- Joins the two hollow halves of a robot's fixed right arm and shows as a coloured band.
- Datum: the middle of the upper joint, which is level.
- Upper arm: oval end, 76 mm across and 68 mm front to back, wall 1.6 mm. It rises 56 mm for every 11 mm inward and 6 mm back.
- Forearm: end in an upright cross plane 37 mm ahead, centred 41 mm below the datum and 7 mm inward; 76 mm round, wall 1.8 mm in that plane. It runs 42 mm forward for every 16 mm inward and 24 mm up.
- Outer surfaces must run on smoothly.
- Load: 40 N at the hand, 210 mm from the datum.
- Never taken apart; indoors.
- 120 a year, in changing colours.

The arm folds to about 64 degrees between two hollow ovals. Such a bend would need a split mould with a core, so at 120 a year it is printed in PA12, then sanded and painted on its own.

The outside is lofted through both end sections, so it meets both halves without a step. It does not yet run on smoothly: as drawn, the skin turns by more than 20 degrees in the crease at the forearm, and by more than 10 degrees at the back of the upper joint. Before it is made, the outside must be made tangent to both arms' skins where it meets them; the end outlines and spigots stay. A spigot 10 mm long at each end runs along that arm's own direction and slides straight in. It leaves 0.6 mm to the upper arm and about 0.4 mm to the forearm, for adhesive and for the printer's tolerance.

The wall is 3.5 mm although the arms' walls are under 2 mm. The spigots start 2.2 mm inside the skin, and a wall of 1.6 mm would give them nothing to stand on.

The hand load makes 40 N × 210 mm = 8.4 N m. On the 1.6 mm wall of the spigot that is under 2 MPa. Both ends are open, so loose powder runs out.

CAD program (build123d, mm):

```python
"""Right elbow, where it stands on the robot: the datum is at (-269, -6, 984); x runs inward, y back and z up."""

import math
from functools import cache
from build123d import *

ARM_WALL = 1.6
ELBOW_WALL = 3.5
SPIGOT = 10
ELBOW_Y, ELBOW_Z, CREASE = -43, 984, 3  # the crease inside the elbow
UPPER_ARM = [(ELBOW_Z, 269, -6, 38, 34), (1040, 258, 0, 40, 39), (1100, 245, 6, 42, 45), (1160, 231, 11, 45, 50), (1210, 219, 14, 47, 52),  # z, x, y
             (1243, 207, 15, 45, 46), (1262, 196, 15, 37, 35), (1272, 187, 15, 23, 21)]
ELBOW = [(18, 271, 38, 35), (36, 272, 38, 37), (54, 270, 38, 40), (72, 266, 38, 40)]  # angle about the crease, x
FOREARM = [(ELBOW_Y, 262, 943, 38, 38), (-85, 246, 967, 39, 39), (-130, 229, 998, 40, 38), (-170, 214, 1027, 38, 34), (-210, 199, 1056, 35, 30)]  # y, x, z
UPPER_ARM_LEAN, FOREARM_LEAN = (-6, -9, -39), (56, -16, 0)  # their own axes, on which they take least room in the printer


def sin(degrees):
    return math.sin(math.radians(degrees))


def cos(degrees):
    return math.cos(math.radians(degrees))


def loop(points):
    """A closed smooth curve through points, at even steps."""
    return Wire(Edge.make_spline([Vector(p) for p in points], periodic=True, parameters=list(range(len(points) + 1))))


def oval(plane, across, along, inset):
    return plane * loop([((across - inset) * cos(a), (along - inset) * sin(a), 0) for a in range(0, 360, 30)])


def upper_arm_section(row, inset):
    z, x, y, across, along = row
    return oval(Plane.XY.offset(z).shift_origin((x, y, z)), across, along, inset)


def forearm_section(row, inset):
    y, x, z, across, along = row
    return oval(Plane((x, y, z), (1, 0, 0), (0, 1, 0)), across, along, inset)


def elbow_section(row, inset):
    angle, x, across, along = row
    return oval(Plane((x, ELBOW_Y + (along + CREASE) * cos(angle), ELBOW_Z - (along + CREASE) * sin(angle)), (1, 0, 0), (0, sin(angle), cos(angle))), across, along, inset)


@cache
def elbow(inset):
    return Solid.make_loft([upper_arm_section(UPPER_ARM[0], inset), *(elbow_section(row, inset) for row in ELBOW), forearm_section(FOREARM[0], inset)])


UPPER_ARM_AT = Location((*UPPER_ARM[0][1:3], ELBOW_Z), UPPER_ARM_LEAN)
FOREARM_AT = Location((FOREARM[0][1], ELBOW_Y, FOREARM[0][2]), FOREARM_LEAN)
UPPER_ARM_WAY = (Vector(*UPPER_ARM[1][1:3], UPPER_ARM[1][0]) - UPPER_ARM_AT.position).normalized()
FOREARM_WAY = (Vector(FOREARM[1][1], FOREARM[1][0], FOREARM[1][2]) - FOREARM_AT.position).normalized()


@cache
def make_left_elbow():
    ends = ((upper_arm_section, UPPER_ARM[0], UPPER_ARM_WAY), (forearm_section, FOREARM[0], FOREARM_WAY))
    with BuildPart() as joint:
        add(elbow(0))
        add(elbow(ELBOW_WALL), mode=Mode.SUBTRACT)
        for section, row, way in ends:
            add(Solid.extrude(Face(section(row, ARM_WALL + 0.6), [section(row, ELBOW_WALL + 0.3)]), way * SPIGOT))
    return joint.part


left = make_left_elbow()

with BuildPart() as right:
    add(left)
    mirror(about=Plane.YZ, mode=Mode.REPLACE)

result = right.part
```
